- The straight member of a robot's upper arm, between two cast corners. Cables run inside it.
- Datum: mouth of the shoulder casting's socket. The elbow casting's mouth faces it, 103 mm away on the same axis.
- Both sockets: 82.2 mm bore, 28 mm deep, meant for adhesive.
- Each socket has two countersunk M3 holes, 14 mm in from its mouth, at 45 and 135°. The pairs at the two ends are in line, and the screws must find their thread in this piece.
- Load: up to 184 N m of bending when someone leans on the outstretched arm, and 80 N m of twist when someone pushes the tool sideways.
- Visible, touched and wiped. 100 a year.

Two sockets of 28 mm and 103 mm between them make the length 159 mm. An outside of 82 mm leaves 0.1 mm a side for adhesive. A drawn tube of that size can be 0.2 mm over, and out of round besides, and would then not enter the sockets. So the piece is turned and bored from thicker 6061-T6 tube, such as 90 x 10 mm, with its outside held to 82 mm +0/-0.05.

The wall is 3 mm. Bending stress is then 184 N m / 14.2 cm³ = 13 MPa, and the twist adds 3, far below what the alloy bears. The threads need the wall more than strength does: 3 mm gives an M3 screw six turns, with no insert or nut inside where cables pass.

The four threads lie 14 mm from the ends, in the middle of each bond. They hold both castings at the right angle to each other while the adhesive sets, and back it up afterwards.

The tube is sawn, turned, bored, faced, tapped across and painted black outside the bonds. Both ends are chamfered by 0.4 mm, inside for the cables and outside to enter the sockets.

CAD program (FreeCAD, mm):

```python
"""Upper tube. z = 0 is its end in the shoulder's socket, 28 mm inside that socket's mouth; z points to the elbow."""

import math
import FreeCAD as App
import Part
from FreeCAD import Vector

UPPER_ARM = 355
SHOULDER_ROWS = ((-118, 58, -118, -58, 58), (-90, 58, -85, -58, 58), (-68, 58, -40, -58, 58), (-61, 58.5, -5, -58, 58), (-58, 60, 23, -54, 58), (-56, 62, 45, -39, 57), (-55, 64.5, 57, -12, 56),
                 (-54.5, 68, 58, 22, 55), (-54.5, 74, 57, 58, 55), (-54, 86, 55, 86, 54), (-49.5, 105, 49.5, 105, 49.5), (-45, 126, 45, 126, 45))
UPPER_ELBOW_ROWS = ((-51, 46, -51, -46, 46), (-50, 46, -20, -46, 46), (-49, 46.5, 16, -46, 46), (-48.5, 47.5, 46, -40, 46), (-48, 49, 68, -23, 46), (-47.5, 51, 76, 2, 46), (-47.5, 54, 71, 30, 47),
                    (-48, 62, 62, 56, 50), (-48.5, 80, 56, 80, 51), (-47, 100, 49, 100, 48), (-45, 114, 45, 114, 45), (-45, 126, 45, 126, 45))
UPPER_TUBE = (82, 76)
SOCKET = 28
TUBE_SCREWS = (45, 135)

UPPER_TUBE_L = UPPER_ARM - SHOULDER_ROWS[-1][1] - UPPER_ELBOW_ROWS[-1][1] + 2 * SOCKET


def upper_tube_holes(d, depth, above=0.5):
    holes = []
    for z in (SOCKET / 2, UPPER_TUBE_L - SOCKET / 2):
        for a in TUBE_SCREWS:
            out = Vector(math.cos(math.radians(a)), math.sin(math.radians(a)), 0)
            start = out * (UPPER_TUBE[0] / 2 - depth - above) + Vector(0, 0, z)
            holes.append(Part.makeCylinder(d / 2, depth + 2 * above, start, out))
    return holes


tube = Part.makeCylinder(UPPER_TUBE[0] / 2, UPPER_TUBE_L).cut(Part.makeCylinder(UPPER_TUBE[1] / 2, UPPER_TUBE_L))
tube = tube.makeChamfer(0.4, [e for e in tube.Edges if isinstance(e.Curve, Part.Circle)])
tube = tube.cut(upper_tube_holes(3, 3))

result = tube
Part.show(result)
```
